Fitters must be able to read the type and pressure rating on a small air cylinder after years in a machine.

- It goes on one flat, anodised aluminium side, 58 mm long and about 19.5 mm wide.
- Two port recesses cut into one long edge of that side, from 2.4 to 11.6 mm and from 42.4 to 51.6 mm from the rear end. Those are their inner edges, 6.6 mm from the flat's centre line.
- Neighbouring cylinders may stand close, so it may add at most 0.2 mm.
- Grease, wiping, -10 to 60 °C.
- It is put on by hand after the final test, with no tools.
- 20,000 a year, for cents.

Self-adhesive polyester film stands grease and wiping, needs no tool to apply and adds only 0.1 mm. A steel-rule die cuts it cheaply. The type and pressure rating, which the program leaves off, must last as long as the film. Many inks wipe off with grease, so they are printed by thermal transfer with a resin ribbon made for polyester.

It measures 30 x 12 mm. The length fits between the two port recesses, whose inner edges are 30.8 mm apart. The width reaches 6 mm to each side of the centre line, so the label stays on flat metal even if it slips a little lengthwise. Corners of 1 mm radius are harder to catch and peel than sharp ones.

CAD program (build123d, mm):

```python
"""Label, drawn without its print."""

from build123d import *

LABEL_L = 30
LABEL_W = 12
LABEL_T = 0.1
LABEL_R = 1

with BuildPart() as label:
    with BuildSketch():
        RectangleRounded(LABEL_W, LABEL_L, LABEL_R)
    extrude(amount=LABEL_T)

result = label.part
```
